- Shields the ends of linear rails from grit and splashing in a wet grinding machine.
- Datum: the deck for height, the rail ends for length, and the guard's middle for width.
- Rails, 23 mm wide: at −325, −180, +210 and +355 mm across. The guard at the far end is turned round, so there the signs swap.
- A table passes over the guard; its underside is 235 mm above the deck.
- A carriage stops 26 mm inside the rail ends.
- The deck can be drilled and tapped outside the rail ends.
- Load: someone leaning on the top edge with 200 N.
- Make 120 a year, two per machine.

One folded sheet gives foot, wall and roof together. Steel 4 mm thick is cut by laser and bent twice, and it is 740 mm long. The outermost rail's far edge lies 366.5 mm from the guard's middle, so a sheet of 710 mm would leave 11.5 mm of that rail's width bare. This one reaches 370 mm to either side, 3.5 mm past that edge, and so covers all four rails whichever way round it stands.

The wall stands about 37 mm outside the rail ends. Its top leans in at 45° and ends about 13 mm over the rails, so falling grit slides off outside. This lip stays 13 mm short of the carriage. The top lies 218 mm above the deck, 17 mm under the table.

The foot points away from the rails, where a screwdriver or key can reach its two M8 screws, 320 mm apart.

A push of 200 N at the top makes 43 N m at the lower bend. Held along its whole length, the sheet would have a modulus there of 740 x 4² / 6 = 1,973 mm³, which gives about 22 MPa. But only two screws hold the foot. From each 13 mm head the load spreads at about 45° over the 16 mm to the bend, so some 45 mm of sheet works at each screw. For a push midway between the screws, that leaves 2 x 45 x 4² / 6 = 240 mm³ and about 180 MPa. S235 steel yields at 235 MPa, so there the guard holds, with a factor of 1.3. But a push near one end falls almost wholly on one screw. That leaves 120 mm³ and about 360 MPa, and S235 would stay bent. The sheet is therefore S460MC, which yields at 460 MPa and can be bent to the same 4 mm radius. The factor at the ends is then 1.3 too.

CAD program (CadQuery, mm):

```python
"""End guard. The deck is z = 0 and the guard's middle y = 0; the rails end at about x = 12 and run toward +x."""

import math

import cadquery as cq

CLEAR = {3: 3.4, 4: 4.5, 5: 5.5, 6: 6.6, 8: 9, 10: 11, 12: 13.5, 16: 17.5}
GUARD_L = 740  # covers the outermost rail whichever way round the guard stands
GUARD_H = 225
GUARD_T = 4  # S460MC
GUARD_BOLTS = [(-49, -160), (-49, 160)]

BEND = GUARD_T  # inside radius
LIP = GUARD_T * math.sqrt(0.5)  # the 45 degree lip's thickness along x and z

foot_outer = (-25, 0)
foot_inner = (-25 - GUARD_T, GUARD_T)
lip_inner = (-25, GUARD_H - 60)
lip_outer = (-25 - GUARD_T, GUARD_H - 60 + GUARD_T * math.tan(math.radians(22.5)))


def corner(point):
    """The long edge at a corner of the profile."""
    return cq.selectors.NearestToPointSelector((point[0], 0, point[1]))


guard = (
    cq.Workplane("XZ")
    .polyline(
        [
            (-66, 0),
            foot_outer,
            lip_inner,
            (25, GUARD_H - 10),
            (25 - LIP, GUARD_H - 10 + LIP),
            lip_outer,
            foot_inner,
            (-66, GUARD_T),
        ]
    )
    .close()
    .extrude(GUARD_L / 2, both=True)
)

# Bends
guard = guard.edges("|Y").edges(corner(foot_outer)).fillet(BEND + GUARD_T)
guard = guard.edges("|Y").edges(corner(foot_inner)).fillet(BEND)
guard = guard.edges("|Y").edges(corner(lip_inner)).fillet(BEND)
guard = guard.edges("|Y").edges(corner(lip_outer)).fillet(BEND + GUARD_T)

# Bolt holes in the foot
guard = guard.cut(
    cq.Workplane("XY").pushPoints(GUARD_BOLTS).circle(CLEAR[8] / 2).extrude(GUARD_T)
)

result = guard
```
